A robot turns the rack on its back with a geared slewing ring. This is the small gear that drives it.

- Ring: 176 outer teeth, module 2.5, 20° pressure angle, 20 mm wide; axes 247.5 mm apart. Its teeth are 0.25 mm thinner than nominal.
- Drive shaft: 16 mm, with a 5 × 5 mm parallel key, 16 mm long. Its shoulder is level with the lower edge of the ring's teeth. A 28 mm washer holds the gear from above.
- Torque: 22.5 N m rated, 45 N m peak, reversing at every turn.
- The drive's bearings take 2.5 kN radially.
- A fixed guard leaves 33.3 mm of radius round the shaft, except toward the ring, and its lid is 21.5 mm above the shoulder, with a 30 mm hole for the washer, which is 2.5 mm thick, and its screw.
- The rack should not swing noticeably on the gear's play, but the mesh must never bind.
- Grease, some dust. The yearly need is 1,000.

The centre distance and the ring settle the tooth count: 2 × 247.5/2.5 − 176 = 22. That is enough teeth to avoid undercut, and gives 8:1. The tip circle is 60 mm, 3.3 mm clear of the guard.

The gear is as wide as the ring's teeth, 20 mm, and ends 1.5 mm below the lid. Peak torque puts 45/0.0275 = 1.64 kN on a tooth. With a form factor of 0.33, that is 1,640/(20 × 2.5 × 0.33) = 99 MPa at the root. The shaft feels 1,640/cos 20° = 1.74 kN, inside the 2.5 kN allowed.

Strength is not the issue; wear is, since each of these teeth meets the ring eight times in one turn of the table. So the gear is 16MnCr5, turned, broached and hobbed, then case hardened, which leaves a tough core. The bore is ground afterwards to run true.

The teeth are 0.25 mm thinner than nominal, so the mesh stays free. The ring's are thinned as much, which makes 0.5 mm of play at its pitch radius of 220 mm. The rack can swing 0.5/220 rad, or 0.13°, in all: 1 mm at 450 mm from the centre, which hardly shows.

CAD program (CadQuery, mm):

```python
"""Turn pinion."""

import math
import cadquery as cq

MODULE, BACKLASH = 2.5, 0.25  # all gears
TURN_TEETH = 22
TURN_W = 20
TURN_FACE = (40, 52, 5, 16)


def polar(radius, angle, about=(0, 0)):
    return about[0] + radius * math.cos(math.radians(angle)), about[1] + radius * math.sin(math.radians(angle))


KEYS = {16: (5, 5, 3, 2.3), 22: (6, 6, 3.5, 2.8), 30: (8, 7, 4, 3.3), 35: (10, 8, 5, 3.3)}  # DIN 6885: width, height, depth in shaft, in hub
LEAD_IN = 0.5


def toothed(teeth):
    """An involute gear's outline, 20 degrees, with a tooth on +X."""
    pitch_r = MODULE * teeth / 2
    base_r, tip_r, root_r = pitch_r * math.cos(math.radians(20)), pitch_r + MODULE, pitch_r - 1.25 * MODULE
    involute = lambda r: math.tan(a := math.acos(min(base_r / r, 1))) - a
    half = lambda r: math.degrees((math.pi * MODULE / 2 - BACKLASH) / 2 / pitch_r + involute(pitch_r) - involute(r))
    foot_r, step = max(base_r, root_r), 360 / teeth
    mid_r = (foot_r + tip_r) / 2
    outline = cq.Workplane("XY").moveTo(*polar(root_r, -half(foot_r)))
    for at in (k * step for k in range(teeth)):
        if foot_r > root_r:
            outline = outline.lineTo(*polar(foot_r, at - half(foot_r)))
        outline = (
            outline.threePointArc(polar(mid_r, at - half(mid_r)), polar(tip_r, at - half(tip_r)))
            .threePointArc(polar(tip_r, at), polar(tip_r, at + half(tip_r)))
            .threePointArc(polar(mid_r, at + half(mid_r)), polar(foot_r, at + half(foot_r)))
        )
        if foot_r > root_r:
            outline = outline.lineTo(*polar(root_r, at + half(foot_r)))
        outline = outline.threePointArc(polar(root_r, at + step / 2), polar(root_r, at + step - half(foot_r)))
    return outline.close()


def keyway(bore, length):
    """The keyway of a hub, on +X."""
    width, _, _, depth = KEYS[bore]
    return cq.Workplane("XY").box(bore / 2 + depth, width, length, centered=(False, True, False))


teeth = TURN_TEETH
width = TURN_W
bore = TURN_FACE[3]

bore_cut = (
    cq.Workplane("XZ")
    .polyline([
        (0, 0),
        (bore / 2 + LEAD_IN, 0),
        (bore / 2, LEAD_IN),
        (bore / 2, width - LEAD_IN),
        (bore / 2 + LEAD_IN, width),
        (0, width),
    ])
    .close()
    .revolve(360, (0, 0), (0, 1))
)

result = toothed(teeth).extrude(width).cut(bore_cut).cut(keyway(bore, width))
```
